The thumb of a prosthetic hand swings 50 degrees on the palm. Both are printed nylon, which wears and squeaks when it rubs on itself. This part lies between them.

Measured from the thumb's pivot axis:
- The palm's flat seat and the thumb's flat foot are 0.5 mm apart.
- The foot is a 29 mm disc, centred at (2.5, -1.5) mm while the thumb is shut.
- A post 14 mm across rises from the seat round the axis. A wing on it reaches 13.7 mm radius between -75 and -25 degrees. Both pass through this part's plane.
- Up to 100 N can press the foot down, and the thumb must not rock.
- The part should stay still while the thumb turns.
- It is dropped in from above before the thumb goes on.
- Water and dust get in; no oiling by the wearer. 100 a year.

To keep the thumb from rocking, the support has to reach out to the edge of its foot. I therefore make one wide disc, 28 mm across and centred under the foot of the shut thumb, and not a small ring round the post. It fills the 0.5 mm gap. With the thumb swung 50 degrees, the foot has moved 2.5 mm sideways and overhangs the disc by up to 3 mm; the disc still reaches at least 11 mm from the axis all round.

Acetal slides well on nylon without grease and takes no harm from water. The disc is laser cut from sheet, as a mould would never pay for a hundred.

The opening follows the post and its wing with 0.3 mm of play, and 2 degrees more at each end of the wing. The wing thus keeps the disc from turning, so all the sliding happens on its upper face. The rim stays closed outside the wing, which keeps so thin a piece flat and easy to drop in. About 380 mm² of disc is left, and even half of it would take 100 N at 0.5 MPa.

CAD program (build123d, mm):

```python
"""Thumb washer. The thumb's pivot axis stands at THUMB_AT, not at the origin; z runs up from the palm's seat."""

import math
from functools import cache
from build123d import *

WASHER_T = 0.5
THUMB_AT = (-11, -20)
THUMB_BOSS_AT = (-8.5, -21.5)
THUMB_BOSS_R = 14.5
THUMB_SEAT = 21
THUMB_PLAY = 0.3
THUMB_POST_D, THUMB_POST_TOP, THUMB_WING_TOP = 14, 25.5, 28
THUMB_STOP = (13.7, -75, -25)  # a wing of the post: radius, from, to


def polar(radius, angle, centre=(0, 0)):
    return (centre[0] + radius * math.cos(math.radians(angle)), centre[1] + radius * math.sin(math.radians(angle)))


def fan(inner, outer, start, end, centre=(0, 0)):
    """The part of a ring between two angles."""
    arcs = [[polar(r, a, centre) for a in (start, (start + end) / 2, end)] for r in (outer, inner)]
    return Face(Wire([Edge.make_three_point_arc(*arcs[0]), Edge.make_line(arcs[0][2], arcs[1][2]), Edge.make_three_point_arc(*arcs[1][::-1]), Edge.make_line(arcs[1][0], arcs[0][0])]))


def level(z):
    return Plane.XY.offset(z)


UP = (Align.CENTER, Align.CENTER, Align.MIN)


def thumb_post(play=0.0, before=0.0, after=0.0):
    """The palm's post, with the wing that ends the thumb's swing; grown by the three sizes, it cuts the opening in the washer."""
    radius, start, end = THUMB_STOP
    with BuildPart() as post:
        with Locations((*THUMB_AT, THUMB_SEAT)):
            Cylinder(THUMB_POST_D / 2 + play, THUMB_POST_TOP - THUMB_SEAT + play, align=UP)
        extrude(level(THUMB_SEAT) * fan(THUMB_POST_D / 2 - 0.2 - play, radius + play, start - before, end + after, THUMB_AT), THUMB_WING_TOP - THUMB_SEAT + play, dir=(0, 0, 1))
    return post.part


@cache
def make_thumb_washer():
    """The thumb's foot turns on it; the post's wing keeps it from turning too."""
    post = thumb_post(THUMB_PLAY, 2, 2)
    with BuildPart() as washer:
        with Locations(THUMB_BOSS_AT):
            Cylinder(THUMB_BOSS_R - 0.5, WASHER_T, align=UP)
        with Locations((0, 0, -THUMB_SEAT)):
            add(post, mode=Mode.SUBTRACT)
    return washer.part


result = make_thumb_washer()
```
